Each port of a submerged cable joint ends in a metal hexagon that floats at some voltage until it is earthed. A cover must earth it, keep mud off, and come away on a hook stick so that a meter can reach the metal.

Datum: the port's end plane, outward positive.
- Port: conductive rubber cuff, earthed, 81 mm across, from -24.5 to 0 mm.
- Hexagon head: 25.4 mm across flats, 28.6 mm over its corners, from 9.2 to 16.7 mm, on a 21 mm neck.
- Nothing may stand beyond 70 mm.
- It should come off with a straight pull of less than 250 N, and be refitted many times.
- Flooded, -40 to +65 °C.
- 6,000 a year.

Conductive EPDM makes the cover its own earth lead: it touches the cuff at one end and the hexagon at the other. It is injection moulded and stretched off its core.

The skirt covers 24 mm of the cuff. Its bore is 78.5 mm, 2.5 mm under the cuff, with a wider mouth to start it. Inside, a boss surrounds the head with a 27.6 mm pocket, so it presses 0.5 mm on each corner, and its roof rests on the head's top.

A 24.4 mm bead snaps in behind the head. It has to stretch by 17% to pass the corners, which is mild enough to repeat. The release force is estimated at 175 N and still has to be tested.

The crown runs up into a flat ear, 10 mm thick, with a 13 mm eye for the hook. The mould parts through the ear, so the eye needs no slide. The ear's top is at 55 mm.

The model, in CadQuery:

```python
"""Cap. Z runs outward from its rim; the port's end plane, the brief's datum, is at Z = 24."""

from math import acos, atan2, hypot, tan
import cadquery as cq

HEX_CORNER_R = 14.3
HEX_PROUD = 16.7
HEAD_T = 7.5
CUFF_R = 40.5
GRIP = 0.5
CAP_R, SKIRT_L, CROWN_Z = 84.5 / 2, 27, 50
EYE_Z, EYE_D, EAR_R = 62, 13, 17.5
EAR_T, EAR_IN, EAR_EDGE_R = 10, 0.5, 1.5
CAP_SEAT, CAP_WALL, BOSS_R, BEAD_R, SKIRT_GRIP = 24, 5, 19, 12.2, 1.25


def outline(*corners):
    """A closed outline through corners (u, v) or (u, v, radius)."""
    points = [corner[:2] for corner in corners]
    shape = cq.Sketch().polygon(points + points[:1])
    for u, v, radius in (corner for corner in corners if len(corner) == 3):
        shape = shape.vertices(cq.selectors.NearestToPointSelector((u, v, 0))).fillet(radius).reset()
    return shape


def turned(profile):
    """A profile in XZ, revolved about Z."""
    return cq.Workplane("XZ").placeSketch(profile).revolve(360, (0, 0, 0), (0, 1, 0))


def cap_form():
    """A skirt, and a cone whose flanks run on as the tangents of a flat pulling ear."""
    rise = EYE_Z - SKIRT_L
    lean = acos(EAR_R / hypot(CAP_R, rise)) - atan2(rise, CAP_R)
    crown = CAP_R - (CROWN_Z - SKIRT_L) * tan(lean)
    root = CAP_R - EAR_IN
    profile = (
        outline((-root, SKIRT_L), (root, SKIRT_L), (0, SKIRT_L + root / tan(lean), EAR_R - EAR_IN))
        .push([(0, EYE_Z)])
        .circle(EYE_D / 2, mode="s")
        .reset()
    )
    ear = (
        cq.Workplane("XZ", origin=(0, EAR_T / 2, 0))
        .placeSketch(profile)
        .extrude(EAR_T)
        .faces("|Y")
        .edges("not <Z")
        .fillet(EAR_EDGE_R)
    )
    skirt = turned(outline((0, 0), (CAP_R, 0, 0.5), (CAP_R, SKIRT_L, 2), (crown, CROWN_Z, 2), (0, CROWN_Z)))
    return ear.union(skirt)


def cap_room():
    # The skirt grips the cuff; a boss presses on the hex's corners and snaps behind it, to let go at about 175 N
    skirt, pocket = CUFF_R - SKIRT_GRIP, HEX_CORNER_R - GRIP
    roof = CAP_SEAT + HEX_PROUD
    under = roof - HEAD_T
    return turned(outline((0, 0), (CUFF_R + 0.3, 0), (skirt, 4), (skirt, CAP_SEAT), (CAP_R - CAP_WALL, CAP_SEAT),
                          (BOSS_R + 7, CROWN_Z - 6, 2), (BOSS_R + 1, CROWN_Z - 6, 2), (BOSS_R, under - 6, 1), (HEX_CORNER_R + 0.5, under - 6),
                          (BEAD_R, under - 2), (BEAD_R, under - 0.8), (pocket, under + 0.8), (pocket, roof), (0, roof)))


result = cap_form().cut(cap_room())
```
